Protects the switches at the rear of a hired-out gripper from knocks. Datum: middle of the cylinder's rear face, x forward.
- The cylinder is 24 × 40 mm in section; the cap should not stand out beyond it.
- Inside: a holder 20 × 36 mm that ends at x = -28.5, with M3 threads there at (y, z) = (6.2, 4.1) and (-6.2, -4.1).
- A 2 mm pin stands 1.4 mm out of the holder's +y face at x = -19.5, to fix which way round the cap goes.
- Cable sockets leave rearward at z = ±10.5; their nuts need 7.2 mm. At z = -10.5 the switch's own case, 6 mm square, also reaches back to x = -33.
- A 3 mm hex key enters along the axis. A 1.5 mm key must reach a set screw at x = -12 from +y, without removing the cap.
- Total length with plugs is tight: end before x = -33.
- Oil mist, 1,000 a year at low cost.

A thin box with several openings, wanted a thousand times a year, suits a simple two-plate mould. ABS takes knocks and leaves the holder to carry the loads.

The wall is 1.5 mm and the floor 2 mm, so the cap ends at x = -30.5. All sides have 0.6° of draft, and the room inside still clears the holder by about 0.2 mm at the floor. The gate is on the rim, where the cylinder hides its scar.

One slot along the +y side does two jobs: the 1.5 mm key passes through it, and the holder's pin stands in it. Without the pin the cap would also screw on upside down, because its holes match after half a turn. The slot grows from 2.4 mm at the rear toward the rim, so it draws off the core without a slide. The floor has two 7.6 mm square openings for the cable nuts and the lower switch's case, and a 4.5 mm hole for the hex key.

The part in OpenSCAD (millimetres):

```openscad
// Rear cap. Origin: in the plane of the body's rear face.

$fn = 96;

WIDTH = 40;
THICK = 24;
M3_CLEAR = 3.4;
NUT_D = 14;
HOLDER_END = 28.5;
SWITCH_W = 6;
SWITCH_GAP = 0.5;
KEY_WAY = 4.5;  // for the key that holds the rod
CAP_L = 30.5;
CAP_SEAM = 0.2;
CAP_R = 1.5;
CAP_END_R = 1;
CAP_WALL = 1.5;
CAP_INNER_R = 0.9;
CAP_FLOOR_R = 0.5;
DRAFT = 0.6;
CAP_SLOT = 2.4;  // along the +y side; the 1.5 mm key reaches the set screw through it
CAP_SLOT_Y = 9;
CAP_SCREWS = [[6.2, 4.1], [-6.2, -4.1]];  // y, z
CAP_PORT = 7.6;  // openings for the switches' plugs
CAP_PORT_R = 1.6;
CSK_D = 6.72;
SEAT_Z = NUT_D / 2 + SWITCH_GAP;
SWITCH_Z = SEAT_Z + SWITCH_W / 2;
eps = 0.01;

// The modules below work upright: x is the part's z, y its y, and z runs to the rear.

// A hole down from the origin, countersunk to mouth.
module drilled(d, depth, mouth) {
    sink = (mouth - d) / 2;
    translate([0, 0, -depth])
        cylinder(d = d, h = depth + eps);
    translate([0, 0, -sink])
        cylinder(r1 = d / 2, r2 = mouth / 2 + eps, h = sink + eps);
}

// One corner of a drafted block: a cone with a rounded end, lengthened by over at its wide end.
module corner_post(corner, height, end, over) {
    centre = corner - (height - end) * tan(DRAFT) - end / cos(DRAFT);
    steps = 24;
    rotate_extrude()
        polygon(concat(
            [[0, -over], [corner + over * tan(DRAFT), -over]],
            [for (i = [0 : steps])
                let (a = DRAFT + (90 - DRAFT) * i / steps)
                [centre + end * cos(a), height - end + end * sin(a)]],
            [[0, height]]
        ));
}

// The cap's outside, or the room in it: a drafted block with rounded edges.
module cap_block(inset, corner, length, end, over = 0) {
    hull()
        for (x = [-1, 1], y = [-1, 1])
            translate([x * (WIDTH / 2 - inset - corner), y * (THICK / 2 - inset - corner), CAP_SEAM])
                corner_post(corner, length - CAP_SEAM, end, over);
}

module cap_skin() {
    cap_block(0, CAP_R, CAP_L, CAP_END_R);
}

module cap_room() {
    cap_block(CAP_WALL, CAP_INNER_R, HOLDER_END, CAP_FLOOR_R, eps);
}

// The slot's section, with a rounded floor.
module slot_section(half) {
    hull() {
        for (side = [-1, 1])
            translate([side * (half - CAP_FLOOR_R), CAP_SLOT_Y + CAP_FLOOR_R])
                circle(CAP_FLOOR_R);
        translate([-half, CAP_SLOT_Y + CAP_FLOOR_R])
            square([2 * half, THICK / 2 - CAP_FLOOR_R]);
    }
}

module cap_slot() {
    rear = CAP_SLOT / 2;
    mouth = CAP_SLOT / 2 + (CAP_L + 1) * tan(DRAFT);
    hull() {
        translate([0, 0, -eps])
            linear_extrude(eps) slot_section(mouth);
        translate([0, 0, CAP_L + 1])
            linear_extrude(eps) slot_section(rear);
    }
}

module cap_openings() {
    circle(d = KEY_WAY);
    for (x = [SWITCH_Z, -SWITCH_Z])
        translate([x, 0])
            offset(r = CAP_PORT_R)
                square(CAP_PORT - 2 * CAP_PORT_R, center = true);
}

module cap() {
    difference() {
        cap_skin();
        cap_room();
        cap_slot();
        for (s = CAP_SCREWS)
            translate([s[1], s[0], CAP_L])
                drilled(M3_CLEAR, CAP_L, CSK_D);
        linear_extrude(CAP_L + eps)
            cap_openings();
    }
}

rotate([0, -90, 0])
    cap();
```
